Design the part that holds a miniature motor down on a toy car's plastic deck. Datum: the deck's top face, under the motor's axis; y runs along the motor's shaft, z up.

1. The motor's steel can lies on a flat. It is 6 mm high and 8 mm across its round sides, with 0.8 mm corner radii, and extends past y = ±6.
2. Deck holes for 2 mm thread-forming screws are at x = ±10, y = ±2.5. The screws have 4.8 mm washer heads.
3. The motor must stay centred on x = 0 without side play, as its pinion meshes with a gear.
4. Nothing else stops the motor along its shaft, so press it down with at least 10 N.
5. The deck ends at x = 12.5, and a panel begins at x = -16.5. Screw tips, 2 mm across, rise 1 mm from the deck at y = -6.25, x = 5 and 10.
6. Pupils fit it with a screwdriver. Dry use, 200,000 a year.

A stiff clamp would either rattle or crush the can as sizes vary, so this is a spring. Hard stainless 301, 0.2 mm thick, is pierced and formed in a progressive die, and needs no coating.

The saddle follows the can's round sides and corners, and its two shoulders centre the motor. Its inside height is 5.85 mm for a 6 mm can. The screws pull the feet down over the missing 0.15 mm and load the spring. I estimate 16 to 73 N, depending on how the feet are held, at up to 1,140 MPa. A saddle formed 0.06 mm too high would lose two fifths of the force, which puts the low end at 9.6 N, just under the 10 N asked. The stress is high even for hard strip. Both must be tested.

One foot has round 2.1 mm holes and locates the motor. The other has slots 2.5 mm long, which take up scatter in forming. The strap measures 25 × 10 mm: the washer heads just fit on the feet, and the nearby screw tips stay 0.25 mm clear. Foot corners are rounded to 2.3 mm for fingers.

The part in build123d (millimetres):

```python
"""Motor strap. Origin on the plate, under the motor's axis."""

from math import radians, tan
from build123d import *

GRID = 5
SCREW_HOLE_D = 2.1  # close, as the screws locate the strap, and with it the mesh
MOTOR_D = 8
MOTOR_FLATS = 6
CAN_CORNER_R = 0.8
STRAP_L, STRAP_W, STRAP_T, STRAP_CORNER_R = 25, 10, 0.2, 2.3
STRAP_FOOT_R, STRAP_FLANK_R, STRAP_TOP_R = 0.8, MOTOR_D / 2, CAN_CORNER_R  # inside radii of the three bends of a side
STRAP_FLANK_ANGLE = 38
STRAP_SQUEEZE = 0.15
STRAP_SLOT_L = 2.5  # one foot has round holes and locates, the slots of the other take up the scatter of forming
STRAP_SCREW_X, STRAP_SPARE_X, STRAP_SPARE_D = 2 * GRID, 1.5 * GRID, 2


def strap_saddle():
    """Corners of the strap's inside from the foot to the top, before the bends are rounded: (x, z)."""
    x, top = MOTOR_D / 2, MOTOR_FLATS - STRAP_SQUEEZE
    knee = top - MOTOR_FLATS / 2 + STRAP_FLANK_R * tan(radians(STRAP_FLANK_ANGLE / 2))
    return (x, 0), (x, knee), (x - (top - knee) * tan(radians(STRAP_FLANK_ANGLE)), top)


def strap_screws():
    return [(side * STRAP_SCREW_X, y) for side in (1, -1) for y in (GRID / 2, -GRID / 2)]


def strap_holes():
    """(x, y, width, length along x): two for screws and a spare one in each foot."""
    screws = [(x, y, SCREW_HOLE_D, SCREW_HOLE_D if x > 0 else STRAP_SLOT_L) for x, y in strap_screws()]
    return screws + [(side * STRAP_SPARE_X, 0, STRAP_SPARE_D, STRAP_SPARE_D) for side in (1, -1)]


foot, knee, top = strap_saddle()
inner = [(STRAP_L / 2, 0), foot, knee, top, (0, top[1])]
outer = [(STRAP_L / 2, STRAP_T), (foot[0] + STRAP_T, STRAP_T), (knee[0] + STRAP_T, knee[1] + STRAP_T * tan(radians(STRAP_FLANK_ANGLE / 2))),
         (top[0] + STRAP_T * tan(radians(45 - STRAP_FLANK_ANGLE / 2)), top[1] + STRAP_T), (0, top[1] + STRAP_T)]
radii = (STRAP_FOOT_R + STRAP_T, STRAP_FLANK_R, STRAP_TOP_R, STRAP_FOOT_R, STRAP_FLANK_R + STRAP_T, STRAP_TOP_R + STRAP_T)
with BuildPart() as strap:
    with BuildSketch(Plane.XZ) as section:
        Polygon(*outer, *inner[::-1], align=None)
        for corner, radius in zip(inner[1:4] + outer[1:4], radii):
            fillet(section.vertices().sort_by_distance((*corner, 0))[0], radius)
    extrude(amount=STRAP_W / 2, both=True)
    fillet(strap.edges().filter_by(Axis.Z).group_by(Axis.X)[-1], STRAP_CORNER_R)
    mirror(about=Plane.YZ)
    with BuildSketch():
        for x, y, width, length in strap_holes():
            with Locations((x, y)):
                if length > width:
                    SlotOverall(length, width)
                else:
                    Circle(width / 2)
    extrude(amount=STRAP_T, mode=Mode.SUBTRACT)

result = strap.part
```
